A child's thumb starts and stops a toy through this cap, which sits in the handle's cover and presses a small switch. With the switch's 3.5 mm plunger top as datum, the cover lies from 2.1 to 3.7 mm above it and has an opening of 19.4 × 28.4 mm with 7.2 mm corners, centred on the plunger; screw posts 5 mm thick stand under the cover on the long axis, 19.5 mm to one end, and 7 mm to each side of it, 18 mm to the other. The switch closes at 1.6 N after 0.25 mm, the cap must not come out or hold the switch down by itself, and we need 100,000 a year.

The cap must move freely, stay in the cover and touch only the plunger. It is a hollow ABS moulding with a 1.6 mm wall, so the visible top has no thick mass to sink.

It measures 19 × 28 mm, with 0.2 mm of play all round, and stands 3.5 mm above the cover, so a thumb finds it without looking. Its upper edge is rounded by 2.5 mm. Three low ridges cross the top.

A flange 1.2 mm wide runs round the foot and overlaps the cover by 1 mm, so the cap can't be pulled out, and it clears the screw posts. Between flange and cover there is 0.5 mm. Without that gap, a thick cover or a tall switch would keep the switch pressed.

A central post, 3 mm thick, reaches down to the plunger. Two crossed ribs join it to the walls, so a press away from the middle also reaches it. A solid post, or ribs of 1.2 mm, would leave sink marks on the visible top: such ribs are 75% of the wall, where about 60% is the usual limit. So the post has a 1.2 mm hole from below, as deep as the post is long, which leaves it a wall of about 0.9 mm, and the ribs are 0.9 mm thick, 56% of the cap's wall.

The model, in CadQuery:

```python
"""Button, drawn from the underside of its flange, which lies 0.4 mm above the plunger's top."""

import math
import cadquery as cq

WALL = 1.6
RIB = 1.2  # the width of the ridges on the top
POST_RIB, POST_BORE = 0.9, 1.2  # they keep post and ribs thin, against sink marks on the top
DRAFT = 0.6
WALL_DRAFT = 1
BOARD_T = 1.6
POD_H = 19
BUTTON_W, BUTTON_L, BUTTON_CORNER, BUTTON_RISE, BUTTON_FLANGE, BUTTON_RIDGES = 19, 28, 7, 3.5, 1.2, (0, 3.5, 7)
BUTTON_PLAY = 0.5  # under the cover, so that the button never holds the switch down
POD_BOARD_Z = 8.7
TACT_H = 5


def oblong(width, length, radius):
    return cq.Sketch().rect(width, length).vertices().fillet(radius).reset()


def peg(d, z0, z1, draft=DRAFT):
    """A round boss or core pin, d across at z0, which narrows toward z1."""
    high = abs(z1 - z0)
    cone = cq.Solid.makeCone(
        d / 2,
        d / 2 - high * math.tan(math.radians(draft)),
        high,
        cq.Vector(0, 0, z0),
        cq.Vector(0, 0, 1 if z1 > z0 else -1),
    )
    # the seam is turned away from the ribs
    return cq.Workplane(obj=cone).rotate((0, 0, 0), (0, 0, 1), 50)


def button_outline(more=0.0):
    return oblong(BUTTON_W + 2 * more, BUTTON_L + 2 * more, BUTTON_CORNER + more)


BUTTON_Z = POD_H - WALL - BUTTON_PLAY - BUTTON_FLANGE  # the underside of the button's flange

top, switch = POD_H + BUTTON_RISE - BUTTON_Z, POD_BOARD_Z + BOARD_T + TACT_H - BUTTON_Z

flange = cq.Workplane("XY").placeSketch(button_outline(BUTTON_FLANGE)).extrude(BUTTON_FLANGE)
cap = (
    cq.Workplane("XY", origin=(0, 0, BUTTON_FLANGE))
    .placeSketch(button_outline())
    .extrude(top - BUTTON_FLANGE, taper=WALL_DRAFT)
    .faces(">Z")
    .edges()
    .fillet(2.5)
)
cavity = (
    cq.Workplane("XY")
    .placeSketch(button_outline(-WALL))
    .extrude(top - WALL, taper=WALL_DRAFT)
    .faces(">Z")
    .edges()
    .fillet(1)
)
button = flange.union(cap).cut(cavity)

button = button.union(peg(3, top - WALL, switch))  # the post over the switch, and its ribs
ceiling = cq.Plane(origin=(0, 0, top - WALL), xDir=(1, 0, 0), normal=(0, 0, -1))
for width, length in ((BUTTON_W - WALL, POST_RIB), (POST_RIB, BUTTON_L - WALL)):
    button = button.union(
        cq.Workplane(ceiling).rect(width, length).extrude(top - WALL - BUTTON_FLANGE, taper=DRAFT)
    )
button = button.cut(peg(POST_BORE, switch, top - WALL))  # after the ribs, which cross the post

for y in BUTTON_RIDGES:
    button = button.union(
        cq.Workplane("XY", origin=(0, y, top)).placeSketch(oblong(10, RIB, 0.5)).extrude(0.5, taper=10)
    )

result = button
```
